Half of a spinning ring's axle is also one pole of its LED supply, at 0.16 A, and that half is this part. Measured from the middle of the ring, it runs from an insulating bush at 1.2 mm to an end plug at 59.0 mm. It goes over a 2.38 mm glass-fibre rod that ends at 16.5, and turns in a bearing of 3.2 mm bore whose outer end is at 21.6. A 1.0 mm cross pin at 17.4 drives it, and a 1.2 mm screw at 55.3 ties it to the ring from one side. Pin, screw, bush and plug must line up in rotation without a gauge. In a crash the ring can push sideways at the screw with 20 N. A sliding brush touches it near the bush. Production is 60,000 yearly.

Beyond the rod's end the sleeve carries the crash alone: 20 N × 33.7 mm = 674 N mm at the bearing. A stainless tube of 3.0 mm with a 0.25 wall has a section modulus of 1.37 mm³, so it sees 490 MPa. Hard-drawn 304 takes that; annealed tube would bend. The tube is plated with black nickel, and the brush runs on that. The 2.5 mm bore leaves 0.06 all round for glue on the rod.

Both ends are sawn at 30° from square. Pushed against matching shoulders, the slants turn the bush and plug into line, and the same ends locate the tube in the drilling jig.

The pin's hole goes right through, on the neutral axis for blows in the ring's plane, where it costs least strength. The screw's hole, 1.3 mm, pierces one wall only.

The model, in build123d:

```python
"""Right sleeve. The pin's hole lies on the neutral axis for blows on the hoop's edge."""

from math import cos, radians, sin
from build123d import *

DOG_PIN_X = 17.4
PIN_D = 1.0
SLEEVE_D, SLEEVE_WALL, SLEEVE_X0, AXLE_X = 3.0, 0.25, 1.2, 59.0
MITRE = 30  # the sleeves' slanted ends clock the sensor bush and the plugs to the screw holes
SOCKET_SCREW_X = 55.3
HOOP_R = 65.0
SCREW_D = 1.2


def turned(*points):
    """A round body about z, from the radii and heights of its outline."""
    with BuildPart() as part:
        with BuildSketch(Plane.XZ):
            Polygon((0, points[0][1]), *points, (0, points[-1][1]), align=None)
        revolve(axis=Axis.Z)
    return part.part


def rod(radius, z0, z1):
    return turned((radius, z0), (radius, z1))


def mitre(x):
    """The plane in which a sleeve is cut off."""
    return Plane((x, 0, 0), x_dir=(0, 0, 1), z_dir=(cos(radians(MITRE)), -sin(radians(MITRE)), 0))


def mitred(radius, x0, x1):
    """A rod along x between two such planes."""
    with BuildPart() as part:
        add(Plane.YZ * rod(radius, x0 - 2 * radius, x1 + 2 * radius))
        split(bisect_by=mitre(x0), keep=Keep.TOP)
        split(bisect_by=mitre(x1), keep=Keep.BOTTOM)
    return part.part


pins = [DOG_PIN_X]

with BuildPart() as part:
    add(mitred(SLEEVE_D / 2, SLEEVE_X0, AXLE_X))
    add(Plane.YZ * rod(SLEEVE_D / 2 - SLEEVE_WALL, 0, HOOP_R), mode=Mode.SUBTRACT)
    with Locations((SOCKET_SCREW_X, 0)):
        Cylinder(SCREW_D / 2 + 0.05, SLEEVE_D, align=(Align.CENTER, Align.CENTER, Align.MAX), mode=Mode.SUBTRACT)
    for x in pins:
        with Locations((x, 0)):
            Hole(PIN_D / 2)

result = part.part
```
